Where a robot's cable harness crosses from the turning frame to the swinging lower arm, its last fixed point needs a support. The frame offers a vertical pad with two M8 threads, level and 40 mm apart; take the midpoint between them as datum. The harness, 27.5 mm thick and running vertically, is held by a bought clamp with two M6 screws, level and 57.5 mm apart. The clamp's middle must lie 153 mm above the datum and 2 mm to the rear, with its foot 51 mm out from the pad's face. As the arm swings, the harness may pull with 100 N in any direction. Yearly need: 400.

The clamp must stand 51 mm out from the pad but parallel to it, so a strip with two opposite bends is enough. I cut it by laser from 6 mm mild steel, bend it, and zinc plate it. The slope between the bends stands at about 36°, with an inside radius of 9 mm. A 45 mm step plus the sheet's own 6 mm puts the clamp's foot at 51 mm.

The strip is 78 mm wide and centred on the clamp, which leaves about 7 mm of metal beside each M6 thread. The threads are cut in the sheet itself, so no nuts are needed behind it.

A pull square to the line from the screws to the harness, which is 169 mm long, bends it most, at the two 9 mm screw holes: 100 × 169 / (60 × 6² / 6) = 47 MPa. That is far below what mild steel bears.

CAD program (FreeCAD, mm):

```python
"""Shoulder bracket. The pad's face lies on z = 0, X runs forward and Y up; the brief's datum is at (320, 402, 0)."""

import FreeCAD as App
import Part
from FreeCAD import Vector

CLEARANCE = {3: 3.2, 4: 4.5, 5: 5.5, 6: 6.6, 8: 9, 10: 11, 12: 13.5, 16: 17.5}
HEAD = {3: 5.5, 4: 7, 5: 8.5, 6: 10, 8: 13, 10: 16, 12: 18, 16: 24}  # ISO 4762


def bent(path, thickness, low, high, inside=1.5):
    """A bent strip. The path is its underside, seen along X; the inside radius is in thicknesses."""
    near, far = [Vector(low, y, z) for y, z in path], []
    ways = [(b - a).normalize() for a, b in zip(near, near[1:])]
    inner, outer = [], []
    for point, a, b in zip(near, ways[:1] + ways, ways + ways[-1:]):
        turn = a.cross(b).x
        mitre = Vector(1, 0, 0).cross(a + b) * (thickness / (1 + a.dot(b)))
        far.append(point + mitre)
        if abs(turn) > 1e-6:
            inner.append(point + mitre if turn > 0 else point)
            outer.append(point if turn > 0 else point + mitre)

    width = Vector(high - low, 0, 0)
    strip = Part.Face(Part.makePolygon(near + far[::-1] + near[:1])).extrude(width)
    for corners, radius in ((inner, thickness * inside), (outer, thickness * (inside + 1))):
        middles = [corner + width * 0.5 for corner in corners]
        edges = [e for e in strip.Edges if any((e.CenterOfMass - m).Length < 1e-3 for m in middles)]
        strip = strip.makeFillet(radius, edges)
    return strip


def through(spots, d, top, thickness):
    """Drills for holes through a plate whose upper face is at z = top."""
    return [Part.makeCylinder(d / 2, thickness + 2, Vector(x, y, top - thickness - 1)) for x, y in spots]


# lined bundle clamp 28
bore = 27.5
wall = 7
m = 6
height = bore / 2 + wall + 1
reach = height + HEAD[m] / 2 + 2

CONDUIT_SHEET = 6
SHOULDER_BRACKET_BOLTS = [(300, 402), (340, 402)]  # M8

SHOULDER_STEP = 45
SHOULDER_CLAMP_AT = Vector(318, 555, SHOULDER_STEP + CONDUIT_SHEET)
SHOULDER_CLAMP_HOLES = [(SHOULDER_CLAMP_AT.x + x, SHOULDER_CLAMP_AT.y) for x in (-reach, reach)]
path = [(385, 0), (430, 0), (492, SHOULDER_STEP), (572, SHOULDER_STEP)]
thickness = CONDUIT_SHEET
low = 279
high = 357
holes = through(SHOULDER_BRACKET_BOLTS, CLEARANCE[8], thickness, thickness)
holes += through(SHOULDER_CLAMP_HOLES, m, SHOULDER_CLAMP_AT.z, thickness)

piece = bent(path, thickness, low, high)
for hole in holes:
    piece = piece.cut(hole)

result = piece
Part.show(result)
```
